The bow end of a slide-out electronics rack hangs on this part, which joins it to the dome's seat. Positions are x, y in mm from the hull's axis, seen from the dome: the seat has a 160 mm bore and M4 threads at 86.5 mm radius, at 45, 135, 220 and 320 degrees; the rack's two tabs take M4 screws at (±45, -34); a camera mount is screwed on from the dome side with M4 at (±27, -62); a leak sensor's M4 studs, 4 mm long, enter from behind at (±27.7, -40) and (0, -88). A servo lead passes at (-50, -52) in a grommet for a 12 mm hole, and moving camera leads need the space from 20 mm below the axis to 60 mm above it. The hull's bore is 191.8 mm, the rack weighs about 5.5 kg, the space is dry, and 30 are needed a year.

Everything here can be fixed to a flat plate, so a single disc of 4 mm aluminium sheet does it. It is laser-cut, then drilled and tapped. The thickness gives an M4 thread more than five turns, so the camera mount and the sensor need no nuts.

The disc is 186 mm across and clears the hull by 2.9 mm all round. Its upper part is a window of 78 mm radius with a flat sill 24 mm below the axis and 6 mm corners, which lets the camera leads through. A 15 mm rim remains for the seat's screws. Below the sill the sheet stays whole and carries the rack, the camera mount and the sensor. The tabs' screws lie 10 mm under the sill.

The seat's screws are unevenly spaced, so the disc cannot be turned to a wrong angle. The lowest thread keeps 3 mm of metal to the edge.

CAD program (build123d, mm):

```python
"""Bulkhead."""

from math import cos, radians, sin, tan
from typing import NamedTuple
from build123d import *

PITCH = {2: 0.4, 2.5: 0.45, 3: 0.5, 4: 0.7, 5: 0.8, 6: 1.0, 8: 1.25}  # ISO 261 coarse
CORE = {2: 1.6, 2.5: 2.05, 3: 2.5, 4: 3.3, 5: 4.2, 6: 5.0, 8: 6.8}  # tap drills
KEYED = (45, 130, 230, 315)  # degrees from the top, anticlockwise seen from the dome; unevenly spaced, so that the disc fits the seat at one angle only
POST_R = 32
POST_ANGLES = (60, 180, 300)
BULKHEAD_R, BULKHEAD_T, WINDOW_R, BULKHEAD_SCREW_R = 93, 4, 78, 86.5
BOW_SILL = -24
SERVO_WAY = (50, -52, 6)  # -x, y and radius of the hole for the servo lead's grommet
TAB_Y = 45
TAB_SCREW_Z = -34
HULL_PROBE_Z = -56
PROBE_STANDOFF = 10
FOOT_SCREW_Y = 27
FOOT_SCREW_Z = -62


class Drilling(NamedTuple):
    """One kind of hole. A tapped blind hole has its thread to depth, and its core runs on below."""
    d: float
    depth: float
    through: bool = False
    tapped: bool = False
    reamed: bool = False
    flat: bool = False
    sink: float = 0

    @property
    def core_depth(self):
        return self.depth + (round(2 * PITCH[self.d] + 0.5) if self.tapped and not self.through else 0)


def outline(*corners, plane=Plane.XZ):
    """A sketch through corners (u, v); (u, v, "C", size) is chamfered and (u, v, "R", size) rounded."""
    with BuildSketch(plane) as sketch:
        Polygon(*[corner[:2] for corner in corners], align=None)
        for u, v, *edge in corners:
            if edge:
                (chamfer if edge[0] == "C" else fillet)(sketch.vertices().sort_by_distance((u, v, 0))[0], edge[1])
    return sketch.sketch


def drill(*patterns):
    """Sinks each (places, Drilling) along -z of its places."""
    for places, hole in patterns:
        r, over = hole.d / 2, 2
        mouth = [(hole.sink / 2, over), (hole.sink / 2, 0), (r, r - hole.sink / 2)] if hole.sink else [(r, over)]
        floor = [(r, -hole.depth)]
        if hole.tapped and not hole.through:
            r = CORE[hole.d] / 2
            floor += [(r, -hole.depth), (r, -hole.core_depth)]
        point = 0 if hole.flat or hole.through else r * tan(radians(31))
        cutter = Solid.revolve(outline((0, over), *mouth, *floor, (0, -hole.core_depth - point)).face(), 360, Axis.Z)
        with Locations(*places):
            add(cutter, mode=Mode.SUBTRACT)


def frame(origin, z, x=None):
    return Plane(origin=origin, x_dir=x, z_dir=z).location


def circle_of(r, z, angles, up=1):
    """On a face square to z, looking along +z or -z."""
    return [frame((r * cos(radians(a)), r * sin(radians(a)), z), (0, 0, up), (1, 0, 0)) for a in angles]


FLIP = Rot(180, 0, 0)
BULKHEAD_SCREWS = circle_of(BULKHEAD_SCREW_R, 0, [a + 90 for a in KEYED], -1)
TAB_SCREWS = [Pos(y, TAB_SCREW_Z, BULKHEAD_T) for y in (-TAB_Y, TAB_Y)]
FOOT_SCREWS = [Pos(y, FOOT_SCREW_Z, BULKHEAD_T) for y in (-FOOT_SCREW_Y, FOOT_SCREW_Y)]
HULL_PROBE = Pos(0, HULL_PROBE_Z, -PROBE_STANDOFF) * FLIP * Rot(0, 0, -90)
PROBE_HOLES = circle_of(POST_R, 0, POST_ANGLES)
BULKHEAD_THREADS = [(FOOT_SCREWS + [HULL_PROBE * p * Pos(0, 0, -PROBE_STANDOFF) for p in PROBE_HOLES], Drilling(4, BULKHEAD_T + 1, through=True, tapped=True))]


def bulkhead(sill, screws, *ways):
    """x across, y up, z toward the dome."""
    with BuildPart() as disc:
        with BuildSketch():
            Circle(BULKHEAD_R)
            for x, y, r in ways:
                with Locations((x, y)):
                    Circle(r, mode=Mode.SUBTRACT)
        extrude(amount=BULKHEAD_T)
        with BuildSketch() as window:
            Circle(WINDOW_R)
            with Locations((0, sill)):
                Rectangle(2 * BULKHEAD_R, 2 * BULKHEAD_R, align=(Align.CENTER, Align.MAX), mode=Mode.SUBTRACT)
            fillet(window.vertices().filter_by(lambda v: abs(v.Y - sill) < 0.01), 6)
        extrude(amount=BULKHEAD_T, mode=Mode.SUBTRACT)
        drill((BULKHEAD_SCREWS + screws, Drilling(4.5, BULKHEAD_T + 1, through=True)), *BULKHEAD_THREADS)
    return disc.part


result = bulkhead(BOW_SILL, TAB_SCREWS, (-SERVO_WAY[0], *SERVO_WAY[1:]))
```
